The last gear in the drive that swings a small camera head. It must let the head slip when something knocks it.
1. It is driven by an idler of module 0.5 with 46 teeth, 3 mm wide, at 24.5 mm centres. The head's axis needs a 4:1 reduction from a 13-tooth pinion ahead of the idler.
2. It sits on the head's shaft over a waved spring ring, 20 mm outside and 2 mm wide, which slips at 1.4 N m.
3. Its pocket is 27.6 mm across and 3.5 mm deep, closed by a cover.
4. It moves slowly, greased for life, in a sealed but possibly damp space.
5. Sixty a year are needed.

The reduction fixes 52 teeth of module 0.5, so the gear is 27 mm across its tips and clears the pocket by 0.3 mm all round. At 3 mm wide it matches the idler and has 0.5 mm of play under the cover, which also keeps it on its shaft.

The load can't exceed what the spring ring lets through: 1.4 N m at 13 mm radius is 108 N on a tooth, or about 180 MPa at its root. Stainless 303 bears that, and won't rust if damp gets in.

The bore is a plain 20 mm, with no key, since the spring ring has to slide in it. A 0.3 mm chamfer at each end leads the ring in. Between bore and tooth roots 2.4 mm of rim remain, enough to stay round under the ring's pressure. It is turned from bar and hobbed.

The part in build123d (millimetres):

```python
"""Pan gear."""

import math
from build123d import *

X, Y, Z = Vector(1, 0, 0), Vector(0, 1, 0), Vector(0, 0, 1)  # Z is the gear's axis
AXES = {"x": X, "y": Y, "z": Z}
ADD = Mode.ADD
CUT = Mode.SUBTRACT
SPINDLE_D = 20
FINE_MODULE = 0.5
FINE_TEETH = (13, 46, 52)
FINE_FACE = 3
HERE = Location()


def spot(axis, centre, station):
    place = list(centre)
    place.insert("xyz".index(axis), station)
    return Vector(*place)


def across(axis, station):
    return {"x": Plane.YZ.offset(station), "y": Plane.XZ.offset(-station), "z": Plane.XY.offset(station)}[axis]


def facing(at, way, turn=0):
    """The place at a point with its z along way."""
    return Plane(at, x_dir=next(axis for axis in (X, Y, Z) if abs(axis.dot(way)) < 1e-9), z_dir=way).location * Rot(Z=turn)


def outline(points):
    """A closed polygon; a third number rounds that corner."""
    face = Face(Wire.make_polygon([p[:2] for p in points]))
    for u, v, r in (p for p in points if len(p) == 3):
        face = face.fillet_2d(r, [face.vertices().sort_by_distance((u, v, 0))[0]])
    return face


def prism(axis, shape, start, end, mode=ADD, at=HERE):
    face = outline(shape) if isinstance(shape, list) else shape
    way = (at * Pos(AXES[axis])).position - at.position
    extrude(at * (across(axis, start) * face), end - start, dir=way, mode=mode)


def turned(points, axis="z", centre=(0, 0), mode=ADD, at=HERE):
    """A profile of (diameter, station) revolved."""
    place = at * facing(spot(axis, centre, 0), AXES[axis])
    revolve(place * (Plane.XZ * outline([(p[0] / 2, *p[1:]) for p in points])), Axis.Z.located(place), mode=mode)


def stepped(start, steps, axis="z", centre=(0, 0), mode=ADD, edge=0.4, at=HERE):
    """A shaft or a bore from start through steps of (diameter, to), with chamfered ends."""
    first, last = edge if isinstance(edge, tuple) else (edge, edge)
    flare, points, station = (2 if mode == CUT else -2), [], start
    for d, to in steps:
        points += [(d, station), (d, to)]
        station = to
    if first:
        points[:1] = [(steps[0][0] + flare * first, start), (steps[0][0], start + first)]
    if last:
        points[-1:] = [(steps[-1][0], station - last), (steps[-1][0] + flare * last, station)]
    turned([(0, start), *points, (0, station)], axis, centre, mode, at)


def backlash(module):
    return 0.08 * module


def flank(module, teeth, thin, shift=0):
    """Radii and half angles of an involute tooth of 20 degrees, from root to tip."""
    pitch, pressure = module * teeth / 2, math.radians(20)
    base, root, tip = pitch * math.cos(pressure), pitch - (1.25 - shift) * module, pitch + (1 + shift) * module
    low = max(base, root)

    def half(r):
        lean = math.acos(min(base / r, 1))
        return ((math.pi / 2 + 2 * shift * math.tan(pressure)) * module - thin) / (2 * pitch) + math.tan(pressure) - pressure - math.tan(lean) + lean

    return [(r, half(r)) for r in ([root] if root < base else []) + [low, low + 0.45 * (tip - low), tip]]


def gear_face(module, teeth, shift=0):
    """A spur gear's outline, with a tooth on +x."""
    side, step, edges = flank(module, teeth, backlash(module), shift), math.tau / teeth, []

    def polar(r, angle):
        return Vector(r * math.cos(angle), r * math.sin(angle))

    for k in range(teeth):
        up, down = ([polar(r, k * step + s * half) for r, half in side] for s in (-1, 1))
        for points in (up, down):
            edges += [Edge.make_three_point_arc(*points[-3:])] + ([Edge.make_line(*points[:2])] if len(points) > 3 else [])
        edges += [Edge.make_three_point_arc(up[-1], polar(side[-1][0], k * step), down[-1]), Edge.make_line(down[0], polar(side[0][0], (k + 1) * step - side[0][1]))]
    return Face(Wire(edges))


with BuildPart() as gear:
    prism("z", gear_face(FINE_MODULE, FINE_TEETH[2]), 0, FINE_FACE)
    stepped(0, [(SPINDLE_D, FINE_FACE)], mode=CUT, edge=0.3)

result = gear.part
```
